Job: hold a live conductor on the axis of a grounded steel tube, seal vacuum from air, and form the insulating core of a cable jack. Datum: its vacuum end; mm.

- Live metal cap: bears on the end face; its Ø7.2 bore covers the first 2.2.
- Live wire Ø2.39: fixed at the cap, sliding here; full size to 51.6, then a Ø1.6 contact to 57.1, to be kept central.
- Grounded sleeve: its Ø10.25 cup begins at 23.2; its floor takes a shoulder at 28.9; its Ø8.15 bore runs on to 32.2.
- Grounded steel tube: starts at 20.7; bore Ø11.6 beyond 31.6.
- Cable plug: needs a tube Ø7.5 outside and Ø3.5 inside, ending at 89.05, with its socket reaching 37 inside.
- 20 kV DC; vacuum outside between cap and sleeve, air elsewhere.
- Both metal joints helium-tight; 25 N toward the vacuum; bakes at 450 °C.
- 1,000 a year.

Alumina bears the voltage and the bake, and takes a metallised coat for brazing. The form is a long stepped tube, so it is pressed isostatically on a mandrel, turned green, fired and ground outside.

The bores stay as fired. The Ø2.6 guide bore therefore leaves 0.1 mm a side round the wire, enough to slide and still centre the contact. The Ø3.5 socket bore is 39 mm deep.

Under the sleeve the wall is (8 − 2.6)/2 = 2.7 mm, or 7.4 kV/mm on average. The Ø9 barrel gives 25.4 mm of surface in vacuum and clears the sleeve's cup by 0.6 mm a side. Its end is the shoulder.

The Ø7.05 neck and Ø8 land each leave 0.075 mm a side in their metal parts, about 0.04 mm after a 0.035 mm coat, which suits a braze. The land runs 6 mm, past the sleeve, so filler can lie there. A 1.5 mm taper leads to the Ø7.5 tube. Step roots have a 0.2 mm radius.

The part in OpenSCAD (millimetres):

```openscad
// Insulator.

$fn = 96;

SHELL_L = 69.85;
INNER_LIP_AT = 2.5;
SEAT_DEPTH = 9;
BARREL_D = 9;
BARREL_OUT = 17.2;
BARREL_CHAMFER = 0.3;
NECK_D = 7.05;
LAND_D = 8;  // the sleeve is brazed round it, against the barrel's shoulder
LAND_L = 6;
LAND_TAPER = 1.5;
TUBE_D = 7.5;  // SHV-20 jack's dielectric
TUBE_SETBACK = 1.5;
TUBE_CHAMFER = 0.3;
TUBE_BORE = 3.5;  // takes the plug's socket
TUBE_DEPTH = 39;
GUIDE_BORE = 2.6;  // centres the pin up to its contact and lets it lengthen
ROOT_R = 0.2;
END_CHAMFER = 0.15;
CAP_OUT = 25.3;  // from the steel tube's start to the cap's outer face
CAP_STEP = 4.6;
WELL_FLOOR = 0.8;
CUP_L = SEAT_DEPTH - INNER_LIP_AT;
WELL_L = CUP_L - WELL_FLOOR;
INSULATOR_AT = CAP_STEP - CAP_OUT;
NECK_L = -BARREL_OUT - INSULATOR_AT;
BARREL_END = INNER_LIP_AT + WELL_L - INSULATOR_AT;
LAND_END = BARREL_END + LAND_L;
INSULATOR_L = SHELL_L - TUBE_SETBACK - INSULATOR_AT;

// Points of an arc about c, from angle a to angle b.
function arc(c, r, a, b, steps = 12) =
    [for (i = [0 : steps]) c + r * [cos(a + (b - a) * i / steps), sin(a + (b - a) * i / steps)]];

// Half section: radius along x, height along y.
module section() {
    polygon(concat(
        // neck
        [
            [GUIDE_BORE / 2, 0],
            [NECK_D / 2 - END_CHAMFER, 0],
            [NECK_D / 2, END_CHAMFER]
        ],
        arc([NECK_D / 2 + ROOT_R, NECK_L - ROOT_R], ROOT_R, 180, 90),
        // barrel
        [
            [BARREL_D / 2 - BARREL_CHAMFER, NECK_L],
            [BARREL_D / 2, NECK_L + BARREL_CHAMFER],
            [BARREL_D / 2, BARREL_END - END_CHAMFER],
            [BARREL_D / 2 - END_CHAMFER, BARREL_END]
        ],
        // land
        arc([LAND_D / 2 + ROOT_R, BARREL_END + ROOT_R], ROOT_R, 270, 180),
        [
            [LAND_D / 2, LAND_END],
            [TUBE_D / 2, LAND_END + LAND_TAPER]
        ],
        // tube
        [
            [TUBE_D / 2, INSULATOR_L - TUBE_CHAMFER],
            [TUBE_D / 2 - TUBE_CHAMFER, INSULATOR_L],
            [TUBE_BORE / 2 + TUBE_CHAMFER, INSULATOR_L],
            [TUBE_BORE / 2, INSULATOR_L - TUBE_CHAMFER],
            [TUBE_BORE / 2, INSULATOR_L - TUBE_DEPTH],
            [GUIDE_BORE / 2, INSULATOR_L - TUBE_DEPTH]
        ]
    ));
}

rotate_extrude() section();
```
